An LED lamp, 232 mm wide, 114 mm high and 54 mm deep, shines through a clear door into a machine and needs a hood at its back, to keep light that the door throws back out of the operator's eyes. The hood is clamped between the lamp's ears and two bars, 45 mm wide with centre lines 285 mm apart, by four M6 screws placed 42 mm above and below the lamp's middle; two cable plugs, 28 mm across, leave the lamp's side with their centres 25.5 mm in front of the bars. The lamp gives off 60 W, its 1.4 kg hangs on the same screws, and 120 hoods are needed a year. The bars lean with their tops toward the door, by 42° at the upper lamps and by 22° at the lower ones; heights are measured along them.

A hood that is clamped under the lamp carries almost nothing, so 1.5 mm aluminium is enough. It is laser-cut and bent twice, in 5052-H32, which bends without cracking at an inner radius equal to its thickness.

The flat back is 122 mm high, a little more than the lamp, and 306 mm wide, so it reaches past the screws at 285 mm by 10.5 mm on each side. Four 6.6 mm holes take the M6 screws.

Above and below, a 72 mm wing is bent 40° forward from the back. At the upper lamps the top wing ends about 5 mm short of the door's pane, so it can't be much longer. The wings bring the screened height to about 232 mm, so they catch light coming back past the lamp that a flat plate would let through. They also stiffen the sheet.

Both ends are open. The plugs leave there, 11.5 mm clear of the bars' plane, and air can pass along the lamp. The hood is powder-coated.

The part in build123d (millimetres):

```python
"""Tray. A lamp's hood. Its back lies on y = 0, against the bars of its frame, and its wings screen the light."""

from build123d import *

LAMP_P = 45  # lamp frames
CLEAR = {4: 4.5, 5: 5.5, 6: 6.6, 8: 9}  # clearance holes
FRAME_W = 330
TRAY_T, TRAY_W, TRAY_BACK, TRAY_WING, TRAY_ANGLE = 1.5, 306, 122, 72, 40  # a flat back with a wing above and below
LAMP_EARS = 84
X, Y, Z = Vector(1, 0, 0), Vector(0, 1, 0), Vector(0, 0, 1)
CUT = Mode.SUBTRACT


def seat(point, z_dir=Z, x_dir=None):
    """A place at a point, with the piece's z along z_dir."""
    return Plane(origin=point, z_dir=z_dir, x_dir=x_dir or (Y if abs(Vector(z_dir).X) > 0.9 else X)).location


def corners(w, h):
    return [(i * w / 2, j * h / 2) for i in (-1, 1) for j in (-1, 1)]


def sheet_section(points, t, plane):
    """The section of a sheet whose one face runs through the points. The metal lies to the left; the inner bend radius is t."""
    face = [Vector(*p) for p in points]
    ways = [(b - a).normalized() for a, b in zip(face, face[1:])]
    lefts = [Z.cross(way) for way in ways]
    mitres = [lefts[0], *[(a + b) / (1 + a.dot(b)) for a, b in zip(lefts, lefts[1:])], lefts[-1]]
    back = [p + m * t for p, m in zip(face, mitres)]
    with BuildSketch(plane) as section:
        Polygon(*face, *reversed(back), align=None)
        for k, (a, b) in enumerate(zip(ways, ways[1:]), 1):
            outer, inner = (face[k], back[k]) if a.cross(b).Z > 0 else (back[k], face[k])
            fillet(section.vertices().sort_by_distance(inner)[0], t)
            fillet(section.vertices().sort_by_distance(outer)[0], 2 * t)
    return section.sketch


half, wing = TRAY_BACK / 2, Vector(0, TRAY_WING).rotate(Axis.Z, -TRAY_ANGLE)
with BuildPart() as tray:
    extrude(sheet_section([(wing.X, half + wing.Y), (0, half), (0, -half), (wing.X, -half - wing.Y)], TRAY_T, Plane.YZ), amount=TRAY_W / 2, both=True)
    with Locations(*[seat((x, 0, z), Y) for x, z in corners(FRAME_W - LAMP_P, LAMP_EARS)]):
        Cylinder(CLEAR[6] / 2, 4 * TRAY_T, mode=CUT)

result = tray.part
```
